- Covers two circuit boards, each 80 mm wide and 116 mm long, side by side with their centres 84 mm apart on a 176 x 118 mm base, and carries a few light devices on top.
- Datum: the base's centre, at the level of the boards' top. Left and right are as seen from the front. The base's own top is 7 mm lower.
- Four M3 spacers, 20 mm tall, stand 77.5 mm to each side, 34 mm ahead and 36 mm behind.
- Plug blocks stay outside the cover: the front ones begin 43.5 mm ahead, the rear ones 50.3 mm behind.
- On top: a 110 g contactor with two M5 screws 58 mm apart, centred 8 mm right and 22 mm ahead; a cable clip with one M5 screw, 52 mm left and 34 mm behind; and a stuck-on receiver, 46 x 32 mm.
- Screws must go in from above with the boards already in place.
- Splashes of grit and grass; 100 a year.

It only has to keep dirt and fingers off and carry small parts, so a folded lid of 1.5 mm DC01 steel, painted against rust, does, provided that the boards are coated too. It is laser-cut and bent down on all four sides, with open corners that need no welding.

It measures 176 x 86 mm. The front edge comes 42 mm ahead, 1.5 mm short of the power blocks, and the rear one 44 mm behind, so every plug can be pulled with the lid on.

The left and right sides drop 27 mm. They pass the boards' edges and end 1.5 mm above the base. Front and rear drop only 15 mm, leaving 6.5 mm over the boards. The lid therefore isn't watertight. Nor does it keep all dirt off: wet grit and grass can get in through these slots, and the boards stick out 16 mm ahead of the lid and 14 mm behind it. Bare live boards could short there, so their designer is asked for a protective coating about 0.05 mm thick on both faces, put on after soldering, which leaves only the plug contacts and the cooling faces bare. The lid needs no change for it, as its smallest gap is 1.5 mm.

Four 3.4 mm holes match the spacers. Three 6.4 mm holes take pressed-in M5 nuts, because 1.5 mm sheet is too thin to tap and nobody can hold a nut underneath.

The model, in CadQuery:

```python
"""Driver cover.

The origin is over the base's centre, at the lid's upper face, 21.5 mm above the boards' top.
x points right as seen from the front, y to the rear and z up.
"""

import cadquery as cq

CLEAR = {3: 3.4, 5: 5.5, 6: 6.6, 8: 9, 10: 11, 12: 13, 16: 17.5}
DRIVER_W = 176
SUPPLY_CLIP_AT = (-52, 34)  # on the cover
BOARD_APART = 84
BOARD_CORNERS = [(x, y) for x in (-35.5, 35.5) for y in (-34, 36)]
BOARD_SCREW = 3
COVER_T, COVER_BEND, COVER_Y, COVER_SIDE, COVER_LIP = 1.5, 1.5, (-42, 44), 27, 15
CONTACTOR_AT = (8, -22)
CONTACTOR_SCREWS = 58
CLINCH_HOLE = 6.4


def channel(workplane, width, depth, thickness, bend):
    """A bent U in that plane: its back lies on the x axis, its legs run down."""
    outer, inner, corner = width / 2, width / 2 - thickness, bend + thickness
    flat = outer - corner
    return (
        workplane.moveTo(-outer, -depth)
        .lineTo(-outer, -corner)
        .tangentArcPoint((-flat, 0), relative=False)
        .lineTo(flat, 0)
        .tangentArcPoint((outer, -corner), relative=False)
        .lineTo(outer, -depth)
        .lineTo(inner, -depth)
        .lineTo(inner, -corner)
        .tangentArcPoint((flat, -thickness), relative=False)
        .lineTo(-flat, -thickness)
        .tangentArcPoint((-inner, -corner), relative=False)
        .lineTo(-inner, -depth)
        .close()
    )


def on_both_boards(points):
    return [(side * BOARD_APART / 2 + x, y) for side in (-1, 1) for x, y in points]


OUTER_POSTS = [(x, y) for x, y in on_both_boards(BOARD_CORNERS) if abs(x) > BOARD_APART / 2]
CONTACTOR_HOLES = [(CONTACTOR_AT[0] + side * CONTACTOR_SCREWS / 2, CONTACTOR_AT[1]) for side in (-1, 1)]
COVER_NUTS = [*CONTACTOR_HOLES, SUPPLY_CLIP_AT]

middle, length, corner = sum(COVER_Y) / 2, COVER_Y[1] - COVER_Y[0], COVER_BEND + COVER_T
sides = channel(cq.Workplane("XZ", origin=(0, middle, 0)), DRIVER_W, COVER_SIDE, COVER_T, COVER_BEND)
lips = channel(cq.Workplane("YZ", origin=(0, middle, 0)), length, COVER_LIP, COVER_T, COVER_BEND)
cover = (
    sides.extrude(length / 2 - corner, both=True)
    .union(lips.extrude(DRIVER_W / 2 - corner, both=True))
    .faces(">Z")
    .workplane(origin=(0, 0, 0))
    .pushPoints(OUTER_POSTS)
    .hole(CLEAR[BOARD_SCREW])
    .faces(">Z")
    .workplane(origin=(0, 0, 0))
    .pushPoints(COVER_NUTS)
    .hole(CLINCH_HOLE)
)

result = cover
```
